Lid of an oil-filled transformer tank, 300 a year. Datum: its centre, x along the tank.

The tank's mouth is 1,030 × 600. Its rim is 1,150 × 720 outside, with M12 bolts at y ±332 every 78 from x -546 to 546, and at x ±546 every 83 from y -249 to 249.

Fitted in or over openings:
- three HV bushings, 74 holes, at (-300, 0 and 300; 190)
- a non-magnetic plate, 740 × 140 × 10 with 30 radii, at (0, -160)
- a 55 pipe at (-485, 0)
- a 40 spigot at (-110, 20)
- 22 tubes at (479, -230) and (150, -60)
- a relief valve's socket, bored 34, at (474, 60)

Core and coils, 2,100 kg, hang from (±440, ±176); lifting lugs stand at (±495, ±160). Pressure below reaches 35 kPa. Outdoors, hot oil beneath.

One flat plate of mild steel S235, 1,150 × 720 × 10 mm, laser-cut with all its openings at once, so that bolts and fittings keep their places to each other.

At 35 kPa, an uncut plate resting on its bolt rows, 664 mm apart, sees about 0.55 × 0.035 × 664² / 10² = 85 MPa. The lift bends it harder near the lugs: each takes 2,100 × 9.81 / 4 = 5,150 N, 57 mm from the point where the load hangs, so a strip about 150 mm wide sees some 5,150 × 57 / (150 × 10² / 6) = 117 MPa. That is half of S235's 235 MPa yield, and it doesn't come together with the 35 kPa. Ten millimetres also brings the non-magnetic plate flush on both faces.

The 44 rim holes are 14 mm, which gives M12 bolts 2 mm of play over a long bolt pattern. Openings for welded pieces are 0.3 mm larger than the piece: 55.3, 40.3 and 22.3 mm, and 740.3 × 140.3 mm for the plate. The relief opening is 30 mm, smaller than its socket's bore, as the socket stands on top. Corners have 2 mm radii.

The part in CadQuery (millimetres):

```python
"""Cover."""

import cadquery as cq

SIDES = (-1, 1)
CLEAR = {5: 5.5, 8: 9, 10: 11, 12: 14, 16: 18, 20: 22}
WELD_PLAY = 0.3  # a hole is so much wider than what is welded into it
TANK_X, TANK_Y = 520, 305  # half sizes, outside
RIM_W = 60
RIM_INSET = 5
MOUTH_X, MOUTH_Y = TANK_X - RIM_INSET, TANK_Y - RIM_INSET
COVER_X, COVER_Y, COVER_T = MOUTH_X + RIM_W, MOUTH_Y + RIM_W, 10
BOLT_PITCH_X, BOLT_PITCH_Y = 78, 83
BOLT_XS = [k * BOLT_PITCH_X for k in range(-7, 8)]
BOLT_YS = [k * BOLT_PITCH_Y for k in range(-3, 4)]
BOLT_X, BOLT_Y = BOLT_XS[-1], BOLT_YS[-1] + BOLT_PITCH_Y
RIM_HOLES = [(x, j * BOLT_Y) for j in SIDES for x in BOLT_XS] + [(i * BOLT_X, y) for i in SIDES for y in BOLT_YS]
RELIEF_AT = (474, 60)
POCKETS = [(479, -230), (150, -60)]
POCKET_D = 22
LV_Y = -160
INLAY_L, INLAY_W, INLAY_R = 740, 140, 30  # non-magnetic plate round the LV stems
HV_XS, HV_Y = [-300, 0, 300], 190  # C, B, A
HV_HOLE = 74
TAP_X = -110
TAP_Y = 20
GLAND_SPIGOT = 40
PIPE_D = 55
ELBOW_X = -485

inlay_opening = (
    cq.Workplane("XY")
    .center(0, LV_Y)
    .rect(INLAY_L + WELD_PLAY, INLAY_W + WELD_PLAY)
    .extrude(COVER_T)
    .edges("|Z")
    .fillet(INLAY_R + WELD_PLAY / 2)
)

result = (
    cq.Workplane("XY")
    .rect(2 * COVER_X, 2 * COVER_Y)
    .extrude(COVER_T)
    .edges("|Z")
    .fillet(2)
    .faces(">Z")
    .workplane(origin=(0, 0, COVER_T))
    .pushPoints(RIM_HOLES)
    .hole(CLEAR[12])
    .pushPoints([(x, HV_Y) for x in HV_XS])
    .hole(HV_HOLE)
    .pushPoints([RELIEF_AT])
    .hole(30)
    .pushPoints(POCKETS)
    .hole(POCKET_D + WELD_PLAY)
    .pushPoints([(ELBOW_X, 0)])
    .hole(PIPE_D + WELD_PLAY)
    .pushPoints([(TAP_X, TAP_Y)])
    .hole(GLAND_SPIGOT + WELD_PLAY)
    .cut(inlay_opening)
)
```
